A bought four-pin receptacle sits on top of a spindle motor. It needs a raised mount that gives its soldered leads room and keeps spray off them. Datum: the connector's axis and the motor housing's top face, counting upward.

- Housing: a round well, 22 across and 5 deep, where the leads arrive; four M3 threads on a square of 23.
- Receptacle: flange 30 square and 2.5 thick; behind it a round body, 19 across and 4 long, then solder cups 2.5 long.
- M3 × 20 screws pass through flange and mount, and need at least 4 of thread in the housing.
- Four leads, with enough slack to solder the receptacle 45 off its seat, must lie in one turn beneath it and never be trapped.
- Three of the leads carry the motor's 200 V; the fourth earths the motor housing. The receptacle's shell is plated and conducts.
- Deionised water spray outside.
- 1,500 a year.

Lead room sets the height. With a block 13 mm high, the connector's body ends 9 mm above the housing, 14 mm above the well's floor, and one turn of slack lies below the solder cups. The M3 × 20 screws still reach 4.5 mm into the housing.

The bore is 22 mm, like the well. Between them the lower O-ring stands only 0.5 mm back from the wall, too little to trap a lead. At the top it narrows to 19.3 mm, which centres the connector and leaves a gap too small to trap a lead. A 0.5 mm chamfer guides the connector in.

Each face has a recess 26 across and 1.15 deep for an O-ring of 1.5 mm cord, squeezed by 0.35 mm. The recesses stay 1.5 mm inside the screw holes.

The block is milled from aluminium 6061-T6, 32 square with 3 mm corners, and plated with electroless nickel against the spray, 25 µm thick all over. Hard anodising would also withstand the spray, but it insulates: a chafed lead could put 200 V on the block, with no path to earth. The nickel conducts to the receptacle's flange and through the screws to the earthed housing.

The model, in FreeCAD:

```python
"""Connector block. Electroless nickel, 25 µm all over, earths it; sizes are those after plating."""

import math
import FreeCAD as App
import Part
from FreeCAD import Vector

CLEARANCE = {2.5: 2.9, 3: 3.4, 4: 4.5}
EDGE = 0.3  # broken edges
BLOCK = 32
BLOCK_H = 13
BLOCK_R = 3
BLOCK_BORE = 22
BLOCK_SEAT = (26, 1.15)
REGISTER_D, REGISTER_EDGE = 19.3, 0.5  # centres the connector's rear, and leaves no gap that could trap a lead
SOCKET_SQUARE = 23
SHELL_REAR = (19, 4)
BLOCK_ROOM = BLOCK_H - SHELL_REAR[1]  # height of the leads' room in the block


def square(side):
    return [(a * side / 2, b * side / 2) for a, b in ((1, 1), (-1, 1), (-1, -1), (1, -1))]


def sink(d, depth, z=0):
    return Part.makeCylinder(d / 2, depth, Vector(0, 0, z))


def funnel(wide, narrow, angle, top):
    """A lead-in at this angle to the axis."""
    height = (wide - narrow) / 2 / math.tan(math.radians(angle))
    return Part.makeCone(narrow / 2, wide / 2, height, Vector(0, 0, top - height))


def rims(piece, *ends):
    """The outer edges of a piece's first (0) and last (-1) faces along z."""
    faces = sorted(piece.Faces, key=lambda f: f.CenterOfMass.z)
    return [edge for end in ends for edge in faces[end].OuterWire.Edges]


block = Part.makeBox(BLOCK, BLOCK, BLOCK_H, Vector(-BLOCK / 2, -BLOCK / 2, 0))
block = block.makeFillet(BLOCK_R, [e for e in block.Edges if e.BoundBox.ZLength > BLOCK_H / 2])
block = block.makeChamfer(EDGE, rims(block, -1))
block = block.cut(Part.makeCylinder(REGISTER_D / 2, BLOCK_H))
block = block.cut(sink(BLOCK_BORE, BLOCK_ROOM))
for z in (0, BLOCK_H - BLOCK_SEAT[1]):
    block = block.cut(sink(*BLOCK_SEAT, z))
block = block.cut(funnel(REGISTER_D + 2 * REGISTER_EDGE, REGISTER_D, 45, BLOCK_H - BLOCK_SEAT[1]))
for x, y in square(SOCKET_SQUARE):
    block = block.cut(Part.makeCylinder(CLEARANCE[3] / 2, BLOCK_H, Vector(x, y, 0)))

result = block
Part.show(result)
```
